A piston rod raises and lowers a frame that two separate shafts guide. This piece ties rod to frame.

- Rod: M6 thread, 7 mm long, its shoulder 16 mm above the frame's top face.
- Frame: a 10 mm bore, 3.5 mm deep, in the top face. An M6 screw comes up through it from below and ends 7.5 mm above that face.
- Above: with the frame raised, a fixed bar begins 8 mm over the frame's top face. A slot 15 mm wide and 8 mm high runs across its underside, centred on the rod; from the slot's roof a 14.5 mm hole goes on up round the rod.
- The guide shafts alone place the frame; this joint must not fight them.
- Force: 157 N down, 132 N up.
- A spanner must be able to hold it.

I turn it from 14 mm hexagon bar in 303 and tap it M6 right through, so one thread takes the rod from above and the screw from below. The rod fills the top 7 mm and the screw stops 1.5 mm short of it, so the two never jam against each other.

The hexagon stays only on the lowest 7.5 mm. Its corners are 16.2 mm across and would enter the 15 mm slot only if two flats happened to lie along it, and there is 8 mm of room under the fixed bar. Above that it is turned to 13.8 mm and goes into the slot at any angle when the frame is up. Its top then stands level with the mouth of the 14.5 mm hole, which it would clear too.

A 3 mm spigot of 9.5 mm sits in the frame's 10 mm bore. That half millimetre is deliberate: the piece finds its own place from the rod and is then clamped there, so rod and guide shafts do not pull against each other.

The model, in CadQuery:

```python
"""Lift rod end."""

import math
import cadquery as cq

LEAD_IN = 0.4
HEX_AF = 14
ROD_END_L, ROD_END_HEX, ROD_END_D = 16, 7.5, 13.8
ROD_END_PILOT = 10
ROD_END_PILOT_L = 3
PILOT_FIT = 0.5

pilot = ROD_END_PILOT - PILOT_FIT
piece = (
    cq.Workplane("XY")
    .circle(ROD_END_D / 2)
    .extrude(ROD_END_L)
    .union(cq.Workplane("XY").polygon(6, HEX_AF / math.cos(math.radians(30))).extrude(ROD_END_HEX))
    .union(cq.Workplane("XY").circle(pilot / 2).extrude(-ROD_END_PILOT_L))
    .faces(">Z")
    .workplane(origin=(0, 0, ROD_END_L))
    .hole(6)
    .faces("<Z or >Z")
    .edges()
    .chamfer(LEAD_IN)
)

result = piece
```
